Between a pipette's motor screw and its piston sits a nut that slides without turning. Heights count from the piston's shoulder at the zero position; from there the nut moves 13.5 mm up and 2 mm down.

- Piston: 5.5 mm across, with an M4 x 0.5 stud 4 mm long.
- Screw: stainless, greased, 4-40 UNC (2.845 x 0.635 mm), its end at 18 mm. Its hub, at 38.5 mm, is the upper stop; the first 1 mm below the hub has no thread.
- Frame: a channel 7.2 mm wide, open at the front. A ledge at 18 mm is the lower stop. Below, a 6 mm hole lets the nut through.
- Spring: 6 mm inside, 7 mm outside, pushing up at 20 mm with 3.4 to 5.1 N. The piston's seal drags with up to 2.5 N.
- A Hall switch behind the channel, at 22 mm, must sense the zero position through a 2 x 1 mm magnet.

Yearly need: 4,000.

The nut is turned from 7 mm square brass bar. The bar's own flats become the head that slides in the 7.2 mm channel, so the guide needs no milling. Brass cuts and taps easily, and runs well on a greased stainless screw.

Length follows from the screw. When the nut is fully up, the screw's end is 4.5 mm above the nut's foot. The piston's stud fills 4 mm, which leaves 0.5 mm between them. The top face must meet the hub at the upper stop, and that makes 25 mm.

Only 4.3 mm, nearly all in the head, carries the lead thread. Below it a 3.5 mm bore swallows the screw freely, and 1.2 mm of the same bore above it clears the screw's unthreaded neck.

The stem is 5.4 mm across. It passes spring and hole with 0.3 mm all round and keeps 0.7 mm of wall round the M4 socket. The head is 5 mm high, and the spring pushes under it. The magnet is sunk flush in its back face, so it cannot rub on the channel.

The model, in build123d:

```python
"""Drive nut."""

from build123d import *

UP = (Align.CENTER, Align.CENTER, Align.MIN)
PISTON_THREAD = 4
PISTON_STUD = 4
PITCH = 0.5
NUT_W, NUT_L, NUT_HEAD, NUT_STEM, NUT_LEAD_IN, MAGNET_D, MAGNET_T = 7, 25, 5, 5.4, 1.2, 2, 1
SCREW_D = 2.845


def turned(*profile):
    """A solid of revolution about Z through (radius, height) points."""
    with BuildPart() as solid:
        with BuildSketch(Plane.XZ):
            Polygon(*profile, align=None)
        revolve(axis=Axis.Z)
    return solid.part


def pin_y(diameter, z, start, end, x=0):
    """A cylinder from y = start to y = end."""
    return Solid.make_cylinder(diameter / 2, end - start, Plane((x, start, z), z_dir=(0, 1, 0)))


head, socket, bore, top = NUT_L - NUT_HEAD, PISTON_STUD + 0.5, (PISTON_THREAD - PITCH) / 2, NUT_L - NUT_LEAD_IN
with BuildPart() as nut:
    with BuildSketch(Plane.XY.offset(head)):
        RectangleRounded(NUT_W, NUT_W, 0.4)
    extrude(amount=NUT_HEAD)
    Cylinder(NUT_STEM / 2, head, align=UP)
    add(turned((0, 0), (PISTON_THREAD / 2, 0), (PISTON_THREAD / 2, socket), (bore, socket), (bore, head - 0.5), (SCREW_D / 2, head - 0.5), (SCREW_D / 2, top), (bore, top), (bore, NUT_L), (0, NUT_L)), mode=Mode.SUBTRACT)
    add(pin_y(MAGNET_D + 0.1, NUT_L - NUT_HEAD / 2, NUT_W / 2 - MAGNET_T, NUT_W), mode=Mode.SUBTRACT)

result = nut.part
```
